Robot fingertips touch first and wear first. This part covers the tip, grips, and passes contact force to a sensor.

Datum: centre of the last joint; x toward the fingertip, y toward the palm side.

- The bone beneath is 12 mm wide and 10 thick, tapering from x 12 to a blunt nose at x 22. Its end at x 0 is a roller of 5 mm radius that must stay free.
- Each side has a round pocket at x 9, 4 mm across and 0.7 deep.
- The force sensor, 6 × 6 mm, lies flush in the palm side at x 13. Its two connections come round to the back near x 18, stand up to 3 mm above the bone, and run back toward the joint past a small comb 3.6 mm wide, whose top is 8 mm from the centre line.
- When fingers are parallel, their centre lines are 20, 19 and 18 mm apart, from the index to the little finger. Straight, the little finger's tip lies 11 mm behind the ring finger's.

Working load is 5 N, with touches up to 15 N. It must come off by hand. 200 a year.

The cap is moulded in silicone, which grips, spreads a touch over the sensor and stretches over the bone for removal. Its inside is 0.2 mm tighter than the bone on each side, and two studs sit in the side pockets.

Over the sensor the silicone is 4.6 mm thick. In front of the bone it is a little over 4 mm on both sides of the nose, but the notch runs out there in a round groove, which leaves 2.3 to 3.4 mm in the middle and bares the back 1 mm of the bone's end. The cap is 18.4 mm wide, which leaves at least 1.6 mm between parallel index and middle fingers and 0.6 mm between middle and ring. The ring and little fingers are only 18 mm apart: when both are straight their caps pass with 0.3 mm, as one lies behind the other, but where they come level they press together by 0.4 mm unless one finger spreads.

The sensor's connections would be crushed under a closed back. The cap is therefore open there, in a notch 3.8 mm wide from x 11 forward, and its surface dips toward the notch. Behind it a closed collar holds the cap together. A channel under the collar clears the comb and the leads, and up to 1.6 mm of silicone remains above.

The notch is formed by the back half of the mould.

The part in build123d (millimetres):

```python
"""Tip cap."""

import math
from build123d import *

STRETCH = 0.2  # the cap's inside is moulded so much narrower than the bone on each side; its thickness is the bone's own
LINK_W = 12
LINK_T = 10
ROLLER_R = 5
TIP_L = 22
CAP_ROWS = (  # x, half width, palm side, back, squareness
    (4.5, 8, 7.4, 9.8, 3.5), (8, 8.8, 8.8, 9.4, 3.2), (12, 9.2, 9.6, 7.8, 3), (16, 9.2, 9.6, 6.4, 2.8), (19.5, 8.8, 8.8, 5.6, 2.7),
    (22.5, 7.8, 7.3, 4.9, 2.6), (24.8, 6.2, 5.5, 3.8, 2.4), (26.1, 4.2, 3.7, 2.4, 2.2), (26.6, 2, 2, 0.8, 2))
NOTCH_X, NOTCH_W, NOSE_X, DIMPLE_AT, DIMPLE_R = (11, 25), 3.8, 12, (17.5, -11.5), 8
CLEFT, CLEFT_D = ((24.5, -6), (31, 6)), 6  # the notch runs out over the cap's end in a round groove
STUD_D = 4
STUD_H = 0.7
CAP_STUD = 9
SIDES = (1, -1)


def polar(r, angle):
    return r * math.cos(math.radians(angle)), r * math.sin(math.radians(angle))


def oval(n, count=20):
    """Points round a unit superellipse: n = 2 is a circle, 6 nearly a square."""
    rays = [polar(1, 360 * k / count) for k in range(count)]
    return [(c / (size := (abs(c) ** n + abs(s) ** n) ** (1 / n)), s / size) for c, s in rays]


def skin_through(sections):
    """A smooth solid through closed sections, each a list of points."""
    return Solid.make_loft([Wire([Edge.make_spline([Vector(p) for p in points], periodic=True, parameters=list(range(len(points) + 1)))]) for points in sections])


def rod(start, end, d):
    way = Vector(end) - Vector(start)
    return Solid.make_cylinder(d / 2, way.length, Plane(origin=start, z_dir=way))


def block(x, y, z):
    """A box between three pairs of bounds."""
    return Solid.make_box(x[1] - x[0], y[1] - y[0], z[1] - z[0], Plane((x[0], y[0], z[0])))


def flat(points, y0, y1):
    """A prism through the hand's thickness, on an outline in x and z."""
    with BuildPart() as prism:
        with BuildSketch(Plane.XZ.offset(-y1)):
            Polygon(*points, align=None)
        extrude(amount=y1 - y0, dir=(0, -1, 0))
    return prism.part


def studs(x, silicone=False):
    """Two pockets in a link's sides, or the studs that are pressed into them."""
    return [rod((x, 0, side * (LINK_W / 2 - STUD_H)), (x, 0, side * LINK_W), STUD_D + 0.06 * silicone) for side in SIDES]


def tip_outline(inset=0):
    with BuildSketch() as outline:
        Circle(ROLLER_R - inset)
        if inset:
            Rectangle(NOSE_X - 2, LINK_T - 2 * inset, align=(Align.MIN, Align.CENTER))
        t, start = LINK_T / 2, (NOSE_X - 2) * bool(inset)
        Polygon((start, -t), (NOSE_X, -t), (NOSE_X + 4, -2.4), (TIP_L, -1), (TIP_L, 2), (TIP_L - 3, t), (start, t), align=None)
    return outline.sketch


def tip_form(less=0):
    """The tip link's outside; a little narrower, it is the inside of its cap."""
    half = LINK_W / 2 - less
    with BuildPart() as form:
        extrude(tip_outline(), half, both=True)
        taper = [(-10, 7), (NOSE_X + 3, 7), (NOSE_X + 3, half), (TIP_L, half - 2)]
        add(flat(taper + [(x, -z) for x, z in reversed(taper)], -10, 10), mode=Mode.INTERSECT)
        add(studs(CAP_STUD, silicone=bool(less)), mode=Mode.SUBTRACT)
    return form.part


def digit_form(rows):
    return skin_through([[(x, v * (palm + back) / 2 + (palm - back) / 2, u * half) for u, v in oval(n)] for x, half, palm, back, n in rows])


def cap_notch():
    """The cap is open along its back, over the sensor's tails, and dips toward them."""
    with BuildPart() as notch:
        with Locations(DIMPLE_AT):
            Sphere(DIMPLE_R, rotation=(0, 0, -90))
        add(block(NOTCH_X, (-12, 0), (-NOTCH_W / 2, NOTCH_W / 2)))
        add(rod(*CLEFT, CLEFT_D))
    return notch.part


def cap_core():
    """The tip link, with a channel under the cap's collar for the leads."""
    return tip_form(STRETCH) + block((0, NOTCH_X[0]), (-8.2, -4), (-NOTCH_W / 2, NOTCH_W / 2))


with BuildPart() as cap:
    add(digit_form(CAP_ROWS))
    add([cap_core(), cap_notch()], mode=Mode.SUBTRACT)

result = cap.part
```
